- Joins a finger lever to the arm that swings a lantern's colour filters, and turns with both on a fixed post.
- z is from the table; angles are from the front.
- Post: 4.9 mm, greased. A fixed plate above has its underside at z = 187; a fixed bridge below has its top at z = 166.5.
- Lever: 3 mm wire, arriving from the front at z = 183.5, then bent down (3.5 mm centre-line radius) at 6.5 mm from the axis and ending at z = 174.
- Arm: 2 mm plate, top face at z = 171.5, with a 7.7 mm centre hole and two 3.2 mm holes 7 mm to left and right. M3 × 8 screws from below, heads 2.4 mm high.
- Filters hang at 46.5 mm radius and must keep their angle to the lever without adjustment.
- A detent pushes the arm up with 3 to 5 N. A 30 N shove on the lever tips the hub with 1.0 N·m.
- 2,000 a year.

All the features stand round one bore, so the hub is turned from free-cutting brass, which also runs well on a greased post. The bore is reamed to 5 mm. It is 20 mm long, so 0.1 mm of play lets the filters rise or fall by only about 0.1/20 × 46.5 = 0.23 mm.

The body is 20 mm across. A blind hole, 3.1 mm wide, takes the lever's hook, and a groove of the same width takes the wire on its way out. Together they fix its angle and stop it rolling. Hook hole and arm threads are drilled in one jig, which keeps lever and filters in line.

A 7.5 mm spigot centres the arm and ends at z = 167.0. The screw heads end at 167.1, so in a drop the spigot meets the bridge first, after 0.5 mm. On top, a land of the same diameter and 1 mm high takes the detent's push close to the axis, where friction costs least.

The model, in FreeCAD:

```python
"""Hub. Here z = 0 is the arm's top face, 171.5 mm above the table; the front is towards -X."""

import FreeCAD as App
import Part
from FreeCAD import Vector

T = 0.5
HEAVY = 1.5
PLAY = 0.1
M3 = 3
CROWN_Z = 187.5
WIRE_D = 3
WIRE_Z = 183.5
WIRE_BEND = 3.5
HOOK_R, HOOK_L = 6.5, 9.5  # the wire lies in a groove of the hub and hooks down into it, so that it can't twist
EAR_Z = 168
BRIDGE_Z = EAR_Z - HEAVY
BORE = 5
END_PLAY = 0.5
ARM_Z, HUB_D, HUB_END_D, LAND_L, HUB_TAP, HUB_DRILL, ARM_SCREWS = 171.5, 20, 7.5, 1, 7.5, 9.5, [(0, -7), (0, 7)]
HUB_L, SPIGOT_L, GROOVE_Z = CROWN_Z - T - LAND_L - ARM_Z, ARM_Z - BRIDGE_Z - END_PLAY, WIRE_Z - WIRE_BEND - ARM_Z
HOOK_DEPTH = HUB_L - GROOVE_Z + HOOK_L - WIRE_BEND

# spigot for the arm below, thrust land above
spigot_l = SPIGOT_L + HUB_L + LAND_L
spigot = Part.makeCylinder(HUB_END_D / 2, spigot_l, Vector(0, 0, -SPIGOT_L))
bore = Part.makeCylinder(BORE / 2, spigot_l + 2, Vector(0, 0, -SPIGOT_L - 1))
hook = Part.makeCylinder((WIRE_D + PLAY) / 2, HOOK_DEPTH, Vector(-HOOK_R, 0, HUB_L - HOOK_DEPTH))
groove = Part.makeBox(
    HUB_D, WIRE_D + PLAY, HUB_L - GROOVE_Z, Vector(-HOOK_R - HUB_D, -(WIRE_D + PLAY) / 2, GROOVE_Z)
)

hub = Part.makeCylinder(HUB_D / 2, HUB_L).fuse(spigot).cut(bore).cut(hook).cut(groove)
for x, y in ARM_SCREWS:
    hub = hub.cut(Part.makeCylinder(2.5 / 2, HUB_DRILL, Vector(x, y, 0)))
    hub = hub.cut(Part.makeCylinder(M3 / 2, HUB_TAP, Vector(x, y, 0)))

result = hub.removeSplitter()
Part.show(result)
```
